An O-ring seals a live 6 mm rod in an earthed steel housing. Your part closes the O-ring's groove from below and keeps rod and housing apart.

Measure from the housing's lower end, up positive. The housing's bore is 10 mm, widened to 10.8 mm at the mouth, and its end face is 12.6 mm across. The O-ring needs the space from 8 to 11. The rod has a 10 mm collar whose upper face must sit at -2. A nut screwed over the housing pushes that collar up with about 900 N, and the thread it passes over your part with opens to 12.9 mm.

Voltage is only 10 V, but the place can reach 140 °C, and ethanol vapour may touch the upper end. Quantity: 120 a year, four per machine.

The part must insulate, carry 900 N and stand 140 °C with ethanol about. PEEK does all three, and at this number it is turned from rod.

A sleeve of 9.9 mm outside and 6.1 mm bore fills the gland with 0.05 mm of play on each side, so the O-ring has no wide gap to creep into. Its upper end stops at 8 and forms the groove's floor.

The flange sets that position. It is 2 mm thick and lies between the housing's end and the rod's collar, so the nut's force goes through it and never reaches the O-ring. At 12.6 mm across it covers the whole end face and still passes the nut's thread. Bearing pressure is 900 N over 33 mm², or 27 MPa. Shear through the flange at the collar's edge is 900 / (π x 10 x 2) = 14 MPa.

Most edges are broken by 0.2 mm.

CAD program (FreeCAD, mm):

```python
"""Pressure ring. Closes the rod ring's groove; its flange lies between the housing's end and the rod's collar.
Up is positive, but the housing's lower end is at z = -30 here: add 30 to z for heights from that end."""

import FreeCAD as App
import Part
from FreeCAD import Vector

FINE_EDGE = 0.2
FEED_END = -30
FEED_GLAND = 10
FEED_STEP = -16
ROD_RING_ROOM = 3
ROD_D = 6
SPACER_T = 3
RING_FLANGE_D = 12.6
RING_FLANGE_T = 2
PRESSURE_TOP = FEED_STEP - SPACER_T - ROD_RING_ROOM
Z = Vector(0, 0, 1)


def half_section(*corners):
    """The (r, z) section of a turned piece."""
    points = [Vector(r, 0, z) for r, z in corners]
    return Part.Face(Part.makePolygon(points + points[:1]))


INSULATOR_D, INSULATOR_BORE = FEED_GLAND - 0.1, ROD_D + 0.1

end = FEED_END - RING_FLANGE_T
bore_r = INSULATOR_BORE / 2
body_r = INSULATOR_D / 2
flange_r = RING_FLANGE_D / 2

section = half_section(
    # bore, with both mouths chamfered
    (bore_r + FINE_EDGE, end),
    (bore_r, end + FINE_EDGE),
    (bore_r, PRESSURE_TOP - FINE_EDGE),
    (bore_r + FINE_EDGE, PRESSURE_TOP),
    # body
    (body_r - FINE_EDGE, PRESSURE_TOP),
    (body_r, PRESSURE_TOP - FINE_EDGE),
    (body_r, FEED_END),
    # flange
    (flange_r, FEED_END),
    (flange_r, end + FINE_EDGE),
    (flange_r - FINE_EDGE, end),
)

result = section.revolve(Vector(0, 0, 0), Z, 360)
Part.show(result)
```
